The pin shows a valve's position by eye, inside a clear hood, and works two switches. It stands on the valve's stem and rises 38 mm with it. Datum: the stem's top, valve shut.

- Stem: a hexagon socket, 7 mm across corners, with an M5 thread from 6.5 to 15 mm below the datum.
- Two switch plungers point at the axis, at 44 and 40.5 mm. They are 2 mm thick with 0.9 mm rounded ends. Their free tips stand 3 mm from the axis. Contacts make at 0.5 mm of press; full travel is 2 mm.
- The upper contact is made when shut and must open before 0.9 mm of lift. The lower one is made only in the last 5 mm. Neither is made in between.
- The switches are lowered over the pin at assembly. They can then be slid 0.3 mm toward or away from it, to set the upper contact, and are screwed tight.
- The pin passes an 11 mm hole. Nothing above 49 mm.
- Indoor air, 80 °C, one million cycles. 1,500 a year.

Both switches can be worked by one turned shape: a thin shank with a thick cam at each end. The shank is 5 mm, so it passes the free plungers with 0.5 mm to spare. The cams are 8.4 mm and press a plunger 1.2 mm, well inside its travel.

When shut, the upper plunger rests on the head's 35-degree ramp, pressed 1 mm. It needs to lose 0.5 mm, which takes 0.5 / 0.70 = 0.7 mm of lift, in time for the 0.9 mm limit. That leaves only 0.9 x 0.70 - 0.5 = 0.13 mm at the plunger, too little to trust to tolerances, so the switches are slid until the contact opens at 0.7 mm of lift, then tightened. At full lift the foot, 4 mm high, presses the lower plunger, whose contact makes about 3 mm before the end. The foot also covers the stem's hexagon socket and seats on its rim.

A cone on the tip pushes the plungers aside as the switches come down. The pin ends at 47.6 mm. Its M5 stud is 13 mm long, with 6.5 mm in the thread, and a 2.5 mm hexagon socket turns it. The 6061 aluminium is anodised red to be seen.

The part in FreeCAD (millimetres):

```python
"""Indicator pin. Its head presses the upper switch when the valve is shut, its foot the lower one when it is open. The cone on top leads the plungers on."""

import FreeCAD as App
import Part
from FreeCAD import Vector
from math import cos, radians, sin, tan

STROKE = 38
OVERTRAVEL = 1.5  # with the drive out of the body, the piston lands on the bonnet so far past shut
EDGE = 0.5  # chamfer on machined edges
KEY_PLAY = 0.1  # across the flats of a hexagon socket
FLOOR_Z = 44
SEAT_H = 10
SOCKET_DEPTH = 2
TOP_Z = 201
TOP_T = 11
SEAT_Z = FLOOR_Z + SEAT_H
DISC_RIM_T = 6
LIP_T = 1
LIP_GAP = 1.5
DISC_T = DISC_RIM_T + LIP_GAP + LIP_T
SPRING_BOSS_H = 5
DISC_H = DISC_T + SPRING_BOSS_H
BONNET_Z = TOP_Z + TOP_T
BONNET_T = 15
SPIGOT_H = 6
BARREL_Z = BONNET_Z + BONNET_T
PISTON_Z = 235.5
PISTON_HUB_H = PISTON_Z - OVERTRAVEL - BARREL_Z - SPIGOT_H
STEM_TIP = 21
STEM_Z = SEAT_Z + DISC_H - SOCKET_DEPTH
STEM_L = PISTON_Z - PISTON_HUB_H - STEM_Z
PLUNGER_D = 2
PLUNGER_ROUND = 0.9
SHUT_SWITCH_Z, OPEN_SWITCH_Z = 299.5, 296
SHUT_PRESS = 1
OPEN_PRESS = 1.2
CAM_D, PIN_D, CAM_ANGLE, FOOT_LAND, HEAD_LAND = 8.4, 5, 35, 1.5, 0.5
PIN_THREAD = 5
PIN_FOOT = 13
PIN_KEY, PIN_KEY_DEPTH = 2.5, 2.5  # hexagon socket in the head
PIN_Z = STEM_Z + STEM_L + STEM_TIP
CAM_RAMP = (CAM_D - PIN_D) / 2 / tan(radians(CAM_ANGLE))
CAM_FOOT = OPEN_SWITCH_Z - STROKE + FOOT_LAND - PIN_Z
CAM_HEAD = (SHUT_SWITCH_Z - PIN_Z + PLUNGER_D / 2 - PLUNGER_ROUND * (1 - tan(radians(CAM_ANGLE / 2)))
            + (OPEN_PRESS - SHUT_PRESS) / tan(radians(CAM_ANGLE)))
PIN_H = round(CAM_HEAD + HEAD_LAND + CAM_RAMP, 1)


def half_section(*corners):
    """Face to revolve about Z, from corners (diameter, z)."""
    points = [Vector(d / 2, 0, z) for d, z in corners]
    return Part.Face(Part.makePolygon(points + points[:1]))


def hexagon_socket(key, depth):
    """A socket for a hexagon key, down from z = 0, over the point of its pilot drill."""
    r = (key + KEY_PLAY) / 2 / cos(radians(30))
    points = [Vector(r * cos(radians(a)), r * sin(radians(a)), 0) for a in range(0, 360, 60)]
    socket = Part.Face(Part.makePolygon(points + points[:1])).extrude(Vector(0, 0, -depth))
    drill = half_section((0, 0), (key, 0), (key, -depth - EDGE), (0, -depth - EDGE - key / 2 / tan(radians(70))))
    return socket.fuse(drill.revolve(Vector(0, 0, 0), Vector(0, 0, 1), 360)).removeSplitter()


pin = half_section((0, -PIN_FOOT), (PIN_THREAD - 2 * EDGE, -PIN_FOOT), (PIN_THREAD, -PIN_FOOT + EDGE), (PIN_THREAD, 0),
                   (CAM_D, 0), (CAM_D, CAM_FOOT), (PIN_D, CAM_FOOT + CAM_RAMP), (PIN_D, CAM_HEAD - CAM_RAMP),
                   (CAM_D, CAM_HEAD), (CAM_D, PIN_H - CAM_RAMP), (PIN_D, PIN_H), (0, PIN_H))
pin = pin.revolve(Vector(0, 0, 0), Vector(0, 0, 1), 360)
pin = pin.cut(hexagon_socket(PIN_KEY, PIN_KEY_DEPTH).translated(Vector(0, 0, PIN_H)))

result = pin
Part.show(result)
```
